Plain bearings are needed for two kinds of slow, greased pivot on a manipulator arm, 150 pieces a year, each in a 48 mm housing bore round a 39.94 mm ground steel pin. In the link ends two sit back to back in a housing 50 mm wide between fork cheeks 57 mm apart, and take up to 7 kN of side thrust; in the ram's trunnions the bore is only 25 mm deep, the pin's full diameter reaches 19.5 mm into it, there is 5.5 mm between the housing and a shimmed bracket, and each bearing carries 15.6 kN across the pin. The swing is under 80°, in scale dust and heat.

Slow swinging under load with grease suits phosphor bronze on a ground steel pin. One part can serve both places if it respects the shallower one: a body of 23 mm fits the 25 mm trunnion bore, and in the link end it leaves a 4 mm grease space between the pair.

The pin bears on about 21.7 mm of it in the trunnion, so 15.6 kN makes 18 MPa.

Side thrust needs a face too. A 3 mm flange of 62 mm diameter acts as the thrust washer: 7 kN spreads to about 4 MPa, and 1 mm of total end play remains between the fork cheeks.

The bush is turned and bored in one chucking from cored bar, which keeps the flange square to the bore. The outside is 0.06 mm over the housing, and the bore is made 40.06 mm because pressing in closes it.

The model, in CadQuery:

```python
"""Short bush."""

import cadquery as cq

PRESS = 0.06
PIN_D, BUSH_D, BUSH_FLANGE_D, BUSH_FLANGE_T = 40, 48, 62, 3
SHORT_BUSH_L = 23


def turn(points):
    """Revolves a half section, given as (radius, z), about Z."""
    return cq.Workplane("XZ").polyline(points).close().revolve(360, (0, 0), (0, 1))


def bush(length):
    inner, outer, rim = (PIN_D + PRESS) / 2, (BUSH_D + PRESS) / 2, BUSH_FLANGE_D / 2
    return turn([(inner + 0.8, -BUSH_FLANGE_T), (rim, -BUSH_FLANGE_T), (rim, 0), (outer, 0), (outer, length - 2), (outer - 0.6, length),
                 (inner + 0.8, length), (inner, length - 0.8), (inner, 0.8 - BUSH_FLANGE_T)])


result = bush(SHORT_BUSH_L)
```
